The rear cover of a machine cabinet is a steel sheet 710 wide, 760 high and 1.5 mm thick. Two fans hang on it, and its middle drums and flexes when it is lifted off. It needs a stiffener inside.

Heights are from the cover's lower edge.
- The cover is screwed down only near its sides and top.
- The fans begin at 580. Between them 180 mm is free.
- Two recessed pulls at 532, with their nuts, leave 135 mm free between them.
- Behind the cover, 50 mm is clear of moving parts, except cables. These bow out to about 10 mm from the cover, 85 mm to one side of its middle.
- The cabinet's floor lies at 75 to 79 and reaches to 3.5 mm from the cover.
- The outside must stay smooth: no screw heads.
- The assembly is painted after joining.
- 300 a year, one on each cover.

A flat sheet gains stiffness from depth, not thickness, so the stiffener is a hat section: a 1 mm steel strip with four bends, standing 13 mm off the cover. By itself it has about 2,300 mm⁴ against bending. A strip of the cover as wide as the rib has 58 × 1.5³ / 12 = 16 mm⁴.

It runs upright down the middle, where the sheet is farthest from its side screws. At 470 mm long, from 90 to 560 above the lower edge, it starts 11 mm above the floor and ends 20 mm below the fans. At 58 mm wide it passes easily between the pulls.

Each foot has 12 mm of flat, enough for a row of spot welds, which leave the outside without screw heads. DC01 bends at an inside radius of 1 mm and welds to the cover's steel. The ends stay open, so water drains and air reaches the inside. Sprayed paint or powder gets only a few centimetres into a tunnel 30 mm wide and 12 mm deep, so the faces that the joint shuts in get weld-through primer before welding.

The part in CadQuery (millimetres):

```python
"""Cover rib. Heights (z) count from the ground: the cover's lower edge is at z = 110.
The feet lie on the cover's inner face, y = 948.5, and the rib stands off it toward -y."""

import cadquery as cq

DEPTH = 950
SHEET = 1.5
BACK = DEPTH - SHEET
PAN_T = 1
RIB_Z, RIB_W, RIB_H, RIB_LIP = (200, 670), 30, 12, 14

foot, side = RIB_W / 2 + RIB_LIP, RIB_W / 2
near = [(foot, 0), (side, 0), (side, -RIB_H), (-side, -RIB_H), (-side, 0), (-foot, 0)]
far = [
    (foot, -PAN_T),
    (side + PAN_T, -PAN_T),
    (side + PAN_T, -RIB_H - PAN_T),
    (-side - PAN_T, -RIB_H - PAN_T),
    (-side - PAN_T, -PAN_T),
    (-foot, -PAN_T),
]
inside = [far[1], near[2], near[3], far[4]]
outside = [near[1], far[2], far[3], near[4]]


def at(points):
    """Picks the upright edges that stand on the given points of the section."""
    return lambda e: (round(e.Center().x, 3), round(e.Center().y - BACK, 3)) in points


result = (
    cq.Workplane("XY", origin=(0, BACK, RIB_Z[0]))
    .polyline(near + far[::-1])
    .close()
    .extrude(RIB_Z[1] - RIB_Z[0])
    .edges("|Z")
    .filter(at(inside))
    .fillet(PAN_T)
    .edges("|Z")
    .filter(at(outside))
    .fillet(2 * PAN_T)
)
```
